- Forms the lower goods cabin of a hotel delivery robot, and hides the lower half of the equipment bay above it.
- Datum: top of the rubber seats (z), the robot's middle (x), and the outer face of a shelf flange (y, positive towards the guest).
- Stands on three seats, 30 wide and 380 long, at x = −130, 0 and 130. The tower floor under them is at z = −6.
- Held to the flange by M4 screws at x = −120, 0 and 120, z = 262.
- The next cabin's frame starts at z = 328.5; leave a 1 mm seam.
- A lip is cemented across the mouth, 10 mm above the cabin's floor; its foot needs 8 mm of face below that floor.
- Behind the back wall: a lamp board, holes 50 apart, LEDs 18 above them; a clear window, 90 × 20 × 2, glued over the lamp's slot; a camera, holes 28 apart, whose body stands 5.4 and whose 9 mm lens stands 11.5 off its board.
- Room: x ±166, 255 high under the flange, 430 deep behind it.
- Takes a box 270 × 370 × 210 mm, 10 kg; spilt drinks; wet cleaning.
- 3,000 a year.

The cabin must be a tight tray with a face that covers its half of the bay, so I make both as one ABS injection moulding, drawn out through the mouth.

The sides take 0.7 degrees of draft. The floor must stay level, so the ceiling takes the draft of both. The inside is 320 × 245 mm at the mouth and about 10 mm less each way at the back, 413 mm in. That still clears the box.

The wall is 3.5 mm. With 98 N in the middle of the 100 mm between two seats, on a strip 100 mm wide, the stress is 98 × 100 / 4 / (100 × 3.5² / 6) = 12 MPa, which ABS carries. Corners of 20 mm, and 6 at the back, wipe clean.

Lamp slot, camera hole and all the board bosses lie on the back wall, along the draw, so the mould needs no slides. The sprue stands there too, out of the guest's sight.

The camera hole is 10 mm and the lens 9, so by itself the 0.5 mm gap all round would let a wet cloth press water onto the camera's board. A closed-cell foam ring, 9 mm bore, 14 outside and 4 thick, therefore goes round the lens before the camera is screwed on. Between the camera's body and the wall it is squeezed to 8 − 5.4 = 2.6 mm, and it seals on 2 mm of wall round the hole.

CAD program (CadQuery, mm):

```python
"""Lower liner. Here z counts from the ground and y from the robot's middle; the brief's datum lies at y = 204.5, z = 232."""

import math
import cadquery as cq

BOTH = (-1, 1)
CLEAR = {3: 3.4, 4: 4.5, 5: 5.5, 6: 6.6, 8: 9}  # ISO 273 clearance holes
WALL = 3
BOSS_D, PILOT_D = 6.2, 2.3  # bosses for 2.9 tapping screws
SEAM = 0.5
CABIN_W, CABIN_R, CABIN_DRAFT, LINER_WALL = 320, 20, 0.7, 3.5
CABIN_MOUTH, CABIN_BACK = 208, -205
THRESHOLD_H = 10
THRESHOLD_FOOT = 8
CABINS = {"lower": (235.5, THRESHOLD_H + 235), "upper": (623, THRESHOLD_H + 315)}  # floor, and height from there
FACE_HALF = CABIN_W / 2 + LINER_WALL + 0.2
APRON_SEAM_Z, APRON_SCREWS = 560, (-120, 0, 120)
LAMP_DROP, LAMP_SLOT, CABIN_BOSS = 42, (80, 10), 8
LIGHT_HOLE_X = 25
LED_ROW = 7
FIXING_ROW = -11
CABIN_CAMERA_X, CABIN_CAMERA_EAR = 90, 14
SHELF_TOPS = {"lower": 507, "upper": CABINS["upper"][0] - LINER_WALL}
SHELF_SCREW_DROP = 13


def cones(points, d, length, draft):
    """Round features of diameter d at the points, which widen along +y by the draft."""
    end_r = d / 2 + length * math.tan(math.radians(draft))
    return cq.Workplane().newObject(
        [cq.Solid.makeCone(d / 2, end_r, length, cq.Vector(*p), cq.Vector(0, 1, 0)) for p in points]
    )


def cabin_room(name, grow):
    """The floor is level, so the ceiling takes the draft of both."""
    floor, high = CABINS[name]
    depth = CABIN_MOUTH - (CABIN_BACK - grow)
    sections = []
    for y, less in ((0, 0), (depth, 2 * depth * math.tan(math.radians(CABIN_DRAFT)))):
        w, h = CABIN_W + 2 * grow - less, high + 2 * grow - less
        section = cq.Sketch().rect(w, h).vertices().fillet(CABIN_R + grow).reset()
        sections.append(section.moved(cq.Location((0, h / 2, y))))
    return (
        cq.Workplane("XZ", origin=(0, CABIN_MOUTH, floor - grow))
        .placeSketch(*sections)
        .loft(ruled=True)
        .faces("<Y")
        .edges()
        .fillet(6 + grow)
    )


def lamp_z(name):
    return sum(CABINS[name]) - LAMP_DROP


name = "lower"
face = (CABINS["lower"][0] - THRESHOLD_FOOT, APRON_SEAM_Z - SEAM)

floor, z, back = CABINS[name][0], lamp_z(name), CABIN_BACK - LINER_WALL

flange = (
    cq.Workplane("XY")
    .box(2 * FACE_HALF, LINER_WALL, face[1] - face[0], centered=(True, False, False))
    .translate((0, CABIN_MOUTH - LINER_WALL, face[0]))
)
tub = cabin_room(name, LINER_WALL).union(flange).cut(cabin_room(name, 0))

screw_holes = (
    cq.Workplane("XZ", origin=(0, CABIN_MOUTH, SHELF_TOPS[name] - SHELF_SCREW_DROP))
    .pushPoints([(x, 0) for x in APRON_SCREWS])
    .circle(CLEAR[4] / 2)
    .extrude(LINER_WALL)
)
lamp_slot = cq.Workplane("XZ", origin=(0, CABIN_BACK, z)).slot2D(*LAMP_SLOT).extrude(LINER_WALL)
camera_hole = (
    cq.Workplane("XZ", origin=(CABIN_CAMERA_X, CABIN_BACK, z))
    .circle(5)  # sealed from behind by a foam ring round the camera's lens
    .extrude(LINER_WALL)
)
tub = tub.cut(screw_holes).cut(lamp_slot).cut(camera_hole)

# Cored screw bosses that run from their tips into the back wall
tips = [(s * LIGHT_HOLE_X, back - CABIN_BOSS, z - LED_ROW + FIXING_ROW) for s in BOTH]
tips += [(CABIN_CAMERA_X + s * CABIN_CAMERA_EAR, back - CABIN_BOSS, z) for s in BOTH]
tub = tub.union(cones(tips, BOSS_D, CABIN_BOSS + WALL / 2, 2))
tub = tub.cut(cones(tips, PILOT_D, CABIN_BOSS + 0.7, -0.6))

sprue = [(0, back - CABIN_BOSS - 3, floor + CABINS[name][1] / 2)]
tub = tub.union(cones(sprue, 3.5, CABIN_BOSS + 4, 2))  # stub of the sprue

result = tub
```
